A pair of these parts carries the lift's gearbox plate in front of a loader's steel carriage plate. Measured from the gearbox shaft along the part, positive toward the ram, M12 screws come through the gearbox plate at -75 and +100 mm, on lines 105 mm above and below the shaft; they reach 17 mm past the plate. Gears and shaft end stand 66 mm from the gearbox plate toward the carriage, within 69 mm of the shaft's level, and a cross bar joins both parts at -115. When the brake closes, each part takes 5 kN across it and up to 9 kN along it. The seat must end up parallel to the guides. 80 are needed a year.

The gearbox plate needs two parallel walls to stand on, with the gears between them. Each is a length of S235 flat, 245 mm from -115 to +130, so it supports the plate past both screws and meets the cross bar.

The height is 88.4 mm, which leaves 22 mm between the shaft's end and the carriage plate. It starts as 88.9 mm flat. The last 0.5 mm is ground off after welding and stress relief, because the weld would pull a finished seat out of parallel.

The 19.05 mm thickness is set by the sideways force: 5,000 x 88.4 / (245 x 19.05² / 6) = 30 MPa at the weld, even if the plate gave no help. It also leaves 3.5 mm of wall each side of an M12 thread. The threads are 24 mm deep for 17 mm of screw, and are tapped after grinding.

The part in FreeCAD (millimetres):

```python
"""Lift rib."""

import FreeCAD as App
import Part
from FreeCAD import Vector

T19 = 19.05
GRIND = 0.5
PITCH = {4: 0.7, 5: 0.8, 6: 1, 8: 1.25, 10: 1.5, 12: 1.75, 16: 2, 20: 2.5}
RIB_BACK = 115
LIFT_RIB_FRONT = 130
LIFT_RIB_H = 88.9 - GRIND
LIFT_PLATE_SCREWS = (-75, 100)
UP = Vector(0, 0, 1)


def bores(part, diameter, depth, places):
    """Holes into the part, each going up from its place."""
    return part.cut([Part.makeCylinder(diameter / 2, depth, place, UP) for place in places])


def tapped(part, size, depth, places):
    """Blind threads, with the tap drill two pitches deeper."""
    part = bores(part, size, depth, places)
    return bores(part, size - PITCH[size], depth + 2 * PITCH[size], places)


front = LIFT_RIB_FRONT
height = LIFT_RIB_H
screws = LIFT_PLATE_SCREWS

rib = Part.makeBox(RIB_BACK + front, T19, height, Vector(-RIB_BACK, -T19 / 2, 0))
rib = tapped(rib, 12, 24, [Vector(x, 0, 0) for x in screws])

result = rib
Part.show(result)
```
